- Turned 90°, the first 15° by a hand lever and the rest by a spring, it lifts a rack that earths high-voltage cables.
- Datum: its axis; z forward from the rear plate's front face; angles anticlockwise from the right, seen from the front.
- Bearings: a 16 mm hole at z −4 to 0, and a 20 mm hole in the front plate at z 50–54.
- Rack: z 0.2–15.2, with a notch 12.6 high. Its edge comes within 9.5 of the axis, on the right. Its pin turns from −62° to 28° and lifts it 31.4.
- Stops: an arc slot in the front plate, 12.2 wide, radius 26, from −100° to −10°. The same peg holds down a plate at z 55–58.
- Behind: a spring crank with a 15 mm bore, 12 across flats that face left and right at the start of the turn, z −28.2 to −4.2. Its spring pulls with up to 1.6 kN at z −52, and gives 29 J as it throws the shaft over.
- In front: a sleeve with a 20 mm bore goes over the shaft, which may reach z 76. A 6 mm cross pin at z 66 lies at −37.5° at the start of the turn.
- Forced lever: 75 Nm.
- Four per lineup, 1200 a year.

The lift fixes the throw: 31.4 / (sin 62° + sin 28°) = 23.2 mm. The pin is worst off at the start. If the rack jams there, 75 Nm becomes 75 / (0.0232 × cos 62°) = 6.9 kN, 8 mm from the pin's root. A 12 mm pin then sees about 325 MPa, which tempered 42CrMo4 bears well. The stop peg is also 12 mm; the front plate holds it close to its root, so the lever stresses it much less. But the spring's throw ends on it too, and that blow is not in this sum: it must be tried on a finished drive, over the rated number of operations, before the series is cast.

The spring also bends the rear end. Its 1.6 kN pulls 48 mm behind the root of the flats: 77 Nm, or about 300 MPa at their corners, which the steel bears as well.

Pin and peg point in different directions and face opposite ways. From solid bar I would start at 66 mm across and cut most of it away; as separate arms they would need joints that can slip. At 1200 a year an investment casting gives both in one piece.

Journals, flats and peg are then milled, since the peg is in the way of a lathe tool, and the cross-pin hole is reamed. As cast, the peg could jam: its slot leaves it 0.1 mm on either side, and a casting may be 0.2 mm out there. So the peg, too, is cast with stock to mill off. Nitriding hardens the rubbing faces.

The part in build123d (millimetres):

```python
"""Earthing shaft. Its peg also holds down the plate before the front plate."""

from math import cos, radians, sin, tan
from build123d import *

SLIDING = 0.1
TIGHT = 0.02
PRESSED = 0.05  # on what a press fit alone holds
PLATE = 4
PLATE_Y = 62
WEB_Y = 116
INSIDE_Y = PLATE_Y + PLATE
BEHIND_Y = WEB_Y + PLATE
END_PLAY, BETWEEN_PLATES = 0.2, WEB_Y - INSIDE_Y
CRANK_SEAT = (15, 12)
SLIDE_THICK = 15
RACK_STEP = 31.4
STROKE = 90
PARKED = 62
DRIVE_PIN = 12
NECK = 18
THROW = RACK_STEP / (sin(radians(PARKED)) + sin(radians(STROKE - PARKED)))
CRANK_WEB_Z, SECTOR_Z = (SLIDE_THICK + 0.7, 34), (28, 34)  # forward from the rear plate's front face
EARTHING_PEG = (12, 26, -100)
DEAD_CENTRE = 15
TOGGLE_HUB = 24
TOGGLE_Y = BEHIND_Y + END_PLAY
LOST_MOTION = STROKE - DEAD_CENTRE
SOCKET_PIN = 6
SOCKET_PIN_Y = 50
SLEEVE = 30
NOSE_Y = 40
COVER_BOLT_Y = 58


def polar(radius, angle, about=(0, 0)):
    return about[0] + radius * cos(radians(angle)), about[1] + radius * sin(radians(angle))


def rounds(d, *centres):
    with BuildSketch() as sketch:
        with Locations(*(centres or [(0, 0)])):
            Circle(d / 2)
    return sketch.sketch


def slot(d, start, end):
    with BuildSketch() as sketch:
        SlotCenterPoint(((start[0] + end[0]) / 2, (start[1] + end[1]) / 2), end, d)
    return sketch.sketch


def outline(*corners):
    """A polygon; a corner (u, v, radius) is rounded."""
    points, path = [Vector(*c[:2]) for c in corners], []
    for k, corner in enumerate(corners):
        here = points[k]
        if len(corner) == 2:
            path.append((here, None, here))
            continue
        a, b = (points[k - 1] - here).normalized(), (points[(k + 1) % len(points)] - here).normalized()
        half = radians(a.get_angle(b)) / 2
        run = corner[2] / tan(half)
        path.append((here + a * run, here + (a + b).normalized() * (corner[2] / sin(half) - corner[2]), here + b * run))
    with BuildSketch() as sketch:
        with BuildLine():
            for k, (start, middle, end) in enumerate(path):
                if (start - path[k - 1][2]).length > 1e-6:
                    Line(path[k - 1][2], start)
                if middle is not None:
                    ThreePointArc(start, middle, end)
        make_face()
    return sketch.sketch


def pad(sketch, axis, start, end, mode=Mode.ADD):
    """Extrudes a sketch along an axis. Its u and v are y, z along x; x, z along y; x, y along z."""
    low = min(start, end)
    plane = {"x": Plane.YZ.offset(low), "y": Plane.XZ.offset(-low), "z": Plane.XY.offset(low)}[axis]
    extrude(plane * sketch, abs(end - start), dir=[float(axis == a) for a in "xyz"], mode=mode)


def turn(*profile, at=Location(), mode=Mode.ADD):
    """Revolves a profile of (radius, height) about the z axis of a place."""
    revolve(at * (Plane.XZ * outline(*profile)), Axis.Z.located(at), mode=mode)


def steps(start, *lands, bore=0, at=Location(), mode=Mode.ADD):
    """A stepped round piece along z; each land is (diameter, where it ends)."""
    profile = [(bore / 2, start)]
    for d, end in lands:
        profile += [(d / 2, profile[-1][1]), (d / 2, end)]
    turn(*profile, (bore / 2, profile[-1][1]), at=at, mode=mode)


def right(x, y, z, angle=0):
    return Pos(x, y, z) * Plane.YZ.location * Rot(0, 0, angle)


def flats(d, across):
    """A round with two flats, which carries torque."""
    with BuildSketch() as sketch:
        Circle(d / 2)
        Rectangle(across, d, mode=Mode.INTERSECT)
    return sketch.sketch


def drive_journals(start, end):
    """Diameter, from and to of the shaft's two journals."""
    return (16 - SLIDING, start, END_PLAY), (20 - SLIDING, BETWEEN_PLATES - END_PLAY, end)


def drive_shaft_features(start, end, angle, peg, peg_y, stock):
    """A shaft with a crank pin for the notch in the rack, and a peg that runs between two stops in the front plate."""
    (rear_d, _, neck), (front_d, shoulder, _) = drive_journals(start, end)
    pin, (peg_d, *peg_at) = polar(THROW, angle), peg
    steps(start, (rear_d + stock, neck), (NECK, CRANK_WEB_Z[0]), (24, shoulder), (front_d + stock, end))
    pad(slot(DRIVE_PIN + 2, (0, 0), pin), "z", *CRANK_WEB_Z)
    pad(rounds(DRIVE_PIN, pin), "z", 1, CRANK_WEB_Z[0])
    pad(slot(peg_d + 2, (0, 0), polar(*peg_at)), "z", SECTOR_Z[0], shoulder - 0.5)
    pad(rounds(peg_d, polar(*peg_at)), "z", shoulder - 0.5, WEB_Y - peg_y)


def socket_pin_place():
    return Rot(0, 0, -LOST_MOTION / 2) * right(0, 0, WEB_Y - SOCKET_PIN_Y)


stock = 0

(d, across), seat = CRANK_SEAT, WEB_Y - TOGGLE_Y
with BuildPart() as earthing:
    drive_shaft_features(seat, WEB_Y - NOSE_Y, -PARKED, EARTHING_PEG, COVER_BOLT_Y, stock)
    pad(flats(d + PRESSED + stock, across + stock), "z", seat - TOGGLE_HUB, seat)
    steps(-SLEEVE, (SOCKET_PIN - TIGHT, SLEEVE), at=socket_pin_place(), mode=Mode.SUBTRACT)

result = earthing.part
```
